A row of LEDs behind a robot's chest cover should read as one even line of light. Please design the lens that fills the slot in front of them.

Seen from the front, with y to the side and z up from the chest's centre, the slot follows the corners (±65, -29), (±82, -15), (±78, -10) and (±63, -23) mm, and is 0.1 mm larger all round. The cover is 2.5 mm thick there and flat on both sides. The LED board's face lies 10.4 mm behind the cover's front, and the LEDs need about 3 mm of that. The lens goes in from behind and must not be pushed out to the front. It sees room temperature and an occasional finger. Yearly need: 100.

The lens must pass light but hide single LEDs, and only 100 a year are wanted. I have it printed in translucent resin, standing on its end.

The front part follows the slot's outline and is 3 mm deep: 2.5 for the cover's thickness and 0.5 standing proud. At this length a printed lens and its slot may each be 0.5 off. The slot is only 0.3 mm longer than the corners you give, so some lenses drawn to those corners wouldn't go in. I make the front part 0.3 smaller than them all round, which leaves a gap of 0.4, or 1.1 over the length. Behind it a flange, 1.5 thick and 2.3 wider all round, bears on the cover's inner face. It stops the lens from coming out forwards, covers the gap from behind and gives the glue a surface out of sight. The flange is 169.6 mm long, so that it covers the tips as well. The slot is 164.3 long, and past a flange of only 164 bare LED light could show there.

The back of the flange lies 4 mm behind the cover's front. That leaves 6.4 mm to the board, enough for the LEDs and some distance for their light to spread.

CAD program (build123d, mm):

```python
"""Light diffuser. x and y are the brief's y and z; z points forward from the cover's front face."""

from build123d import *

HERE = Location()
WALL = 2.5
STRIP, STRIP_W = ((64, -26), (80, -13)), 6
STRIP_PLAY = 0.3  # the front part is so much smaller all round than the brief's corners


def slab(face, z0, z1, at=HERE, mode=Mode.ADD):
    extrude(at * Pos(0, 0, min(z0, z1)) * face, abs(z1 - z0), dir=Plane(at).z_dir, mode=mode)


def outline(points, radius=0):
    face = Face(Wire.make_polygon(points))
    return face.fillet_2d(radius, face.vertices()) if radius else face


def mirrored(half):
    """The corners of an outline from those with a positive first coordinate."""
    return [*half, *((-u, v) for u, v in reversed(half))]


def inset(face, by):
    return Face(face.outer_wire().offset_2d(-by, kind=Kind.INTERSECTION))


def strip_outline():
    (y0, z0), (y1, z1) = STRIP
    half = STRIP_W / 2
    return outline(mirrored([(y0 + 1, z0 - half), (y1 + 2, z1 - 2), (y1 - 2, z1 + half), (y0 - 1, z0 + half)]))


with BuildPart() as strip:
    slab(inset(strip_outline(), STRIP_PLAY), -WALL, 0.5)
    slab(inset(strip_outline(), -2), -WALL - 1.5, -WALL)  # covers the gap, at the tips too

result = strip.part
```
